- The carrying handle of a lift-out bin; each robot has two such bins, so 4,000 a year.
- Datum: the pivot axis, which runs lengthwise through the bin's middle.
- The bin has an ear at each end with a 4.3 mm hole. The ears' outer faces are 259 mm apart, their walls are 2.5 mm thick, and 4 mm is free behind them.
- The cover's top is 15 mm above the axis, with a grip in the middle up to 25 mm.
- The bin is 124 mm wide. The handle must fold down on either side without standing out.
- Load: 50 N when full, and 82 N for a moment while the bin leaves its seals.
- It must go on without tools or extra parts, and stay on. Wet hands, detergent.

The ears ask for a handle that springs in, so I bend one piece of 4 mm wire. Its tips point inward and reach 5.5 mm into the ears, 3 mm past the wall. To fit it, each leg is pulled out by that much and let go.

The bar lies 52 mm above the axis. Upright, that leaves 25 mm for fingers above the cover's grip. Folded, it rests on the cover 49 mm from the middle, inside the bin's half width of 62 mm.

Bending in the bar decides the material. A hand spreads the load over about 85 mm, so a full bin gives 25 N × 107 mm = 2.7 N m, or 430 MPa in 4 mm wire. Breaking the seals brings it to about 700 MPa. Soft stainless would stay bent. Spring-hard 301 yields at about 1,100 MPa and needs no coating.

The four bends have radii of 8 mm at the ears and 12 mm at the grip.

CAD program (CadQuery, mm):

```python
"""Bail. Upright, about its pivot along y; its ends spring into the bin's ears. The wire is spring-hard: a full bin stresses it to 430 MPa of the 1100 at which it yields."""

import cadquery as cq

BIN_L = 246
BAIL_D = 4
BAIL_R = 52
BAIL_BENDS = (8, 12)
EAR_OUT = 6.5
BAIL_HALF, BAIL_TIP = BIN_L / 2 + EAR_OUT + 0.3 + BAIL_BENDS[0], BIN_L / 2 + 1

end_bend, top_bend = BAIL_BENDS

path = (
    cq.Workplane("YZ")
    .moveTo(-BAIL_TIP, 0)
    .lineTo(-BAIL_HALF + end_bend, 0)
    .tangentArcPoint((-end_bend, end_bend))
    .lineTo(-BAIL_HALF, BAIL_R - top_bend)
    .tangentArcPoint((top_bend, top_bend))
    .lineTo(BAIL_HALF - top_bend, BAIL_R)
    .tangentArcPoint((top_bend, -top_bend))
    .lineTo(BAIL_HALF, end_bend)
    .tangentArcPoint((-end_bend, -end_bend))
    .lineTo(BAIL_TIP, 0)
    .wire()
)

result = cq.Workplane("XZ", origin=(0, -BAIL_TIP, 0)).circle(BAIL_D / 2).sweep(path)
```
